- One of three posts that carry a bearing plate and a circuit board behind the brake of a robot's wrist joint.
- Stands in a blind hole 5 across and 5.3 deep in the motor carrier, on a 57 circle.
- The plate's underside lies 23.1 above the carrier. It has a recess there, 6 across and 2.8 deep, and must be centred by the posts.
- A standoff with an 8 mm M3 stud passes through the 5 mm plate and clamps it.
- The brake between the posts is 48 across.
- The board's heat flows down the posts into the carrier.
- 9,000 a year.

Heat asks for a thick post of a good conductor, and the brake limits it. On a 57 circle a post of 8 mm leaves 0.5 to the brake. In 6061 its shank then costs 0.0231 / (167 × 50 × 10⁻⁶) = 2.8 K/W, or 0.9 for three together.

It is turned from bar in one run and tapped at the end, which suits 9,000 a year.

The foot is 5.025 across and 4.5 long, pressed in until the shoulder bears. That keeps it square and lets no thread turn loose when the standoff is undone. The head is 5.98 across and 2 high; it enters the plate's recess and centres it, so the screw has only to clamp. The M3 thread is 7 deep. The stud reaches 5 mm into it, past the plate. Chamfers on both ends help assembly.

The model, in CadQuery:

```python
"""Small pillar."""

import cadquery as cq

brake_len = 12
pillar = 8
PLAY = 0.04
ENCODER_ROOM = 9.5
BOARD = 1.6
PILLAR_FOOT, PILLAR_FOOT_LEN, PILLAR_PRESS, PILLAR_HEAD, PILLAR_HEAD_LEN, PILLAR_THREAD = 5, 4.5, 0.025, 6, 2, 7  # a pillar's spigots
PITCH = {3: 0.5}


def drill_depth(m, thread):
    return thread + 2 * PITCH[m] + 0.5


def tapped(m, thread):
    """A blind thread, with the drilled hole under it."""
    core, deep = m - PITCH[m], drill_depth(m, thread)
    return (
        cq.Workplane("XZ")
        .polyline([(0, 0), (m / 2, 0), (m / 2, -thread), (core / 2, -thread), (core / 2, -deep), (0, -deep - 0.3 * core)])
        .close()
        .revolve(360, (0, 0), (0, 1))
    )


pillar_length = brake_len + ENCODER_ROOM + BOARD

# Its foot is pressed into the carrier; its head enters the encoder plate.
foot, head, top = PILLAR_FOOT + PILLAR_PRESS, PILLAR_HEAD - PLAY / 2, pillar_length

piece = (
    cq.Workplane("XY")
    .circle(pillar / 2)
    .extrude(top)
    .faces("<Z")
    .workplane()
    .circle(foot / 2)
    .extrude(PILLAR_FOOT_LEN)
    .faces("<Z")
    .edges()
    .chamfer(0.4)
    .faces(">Z")
    .workplane()
    .circle(head / 2)
    .extrude(PILLAR_HEAD_LEN)
    .faces(">Z")
    .edges()
    .chamfer(0.4)
)

result = piece.cut(tapped(3, PILLAR_THREAD).translate((0, 0, top + PILLAR_HEAD_LEN)))
```
